A sprung castor on a pallet truck swivels under a coil spring that doesn't turn with it. Between the spring and the thrust bearing below it there has to be a seat.

All of it is on one upright axis:
- spindle, 30 mm, which turns endlessly inside the seat;
- thrust bearing's upper washer, 32 inside and 47 outside, under the seat;
- spring, 36 inside and 50 outside, of 7 mm wire, on top.

The spring presses with 0.86 kN at rest and 1.3 kN when the castor rises 10 mm. Splashed floor water gets there. 400 a year.

The seat must spread the spring's push onto the washer and keep the spring off the turning spindle.

A flange of 52 x 5 carries the whole of the spring's end and covers the washer. A collar of 35 stands up inside the spring with 0.5 mm of play all round. It is 8 high, just more than one turn of wire, which is enough to centre the spring without rubbing on the working turns. Its top edge is chamfered so that the spring drops over it.

The bore is 31: half a millimetre clear of the spindle on each side, so seat and spring stand still while the castor swivels.

The stress is low and the shape is round, so it is turned from free-cutting steel bar in quick cuts, then zinc plated against the water.

CAD program (FreeCAD, mm):

```python
"""Spring seat."""

import FreeCAD as App
import Part
from FreeCAD import Vector


def profile(*corners):
    """Half section through (diameter, z) corners; a third number chamfers that corner."""
    points = []
    for before, corner, after in zip((corners[-1], *corners), corners, (*corners[1:], corners[0])):
        p = Vector(corner[0] / 2, 0, corner[1])
        if len(corner) > 2:
            for n in (before, after):
                direction = Vector(n[0] / 2, 0, n[1]) - p
                direction.normalize()
                points.append(p + direction * corner[2])
        else:
            points.append(p)
    return Part.Face(Part.makePolygon(points + points[:1]))


seat = profile((31, 0), (52, 0, 0.5), (52, 5, 0.5), (35, 5), (35, 13, 1), (31, 13)).revolve(
    Vector(0, 0, 0), Vector(0, 0, 1), 360
)

result = seat
Part.show(result)
```
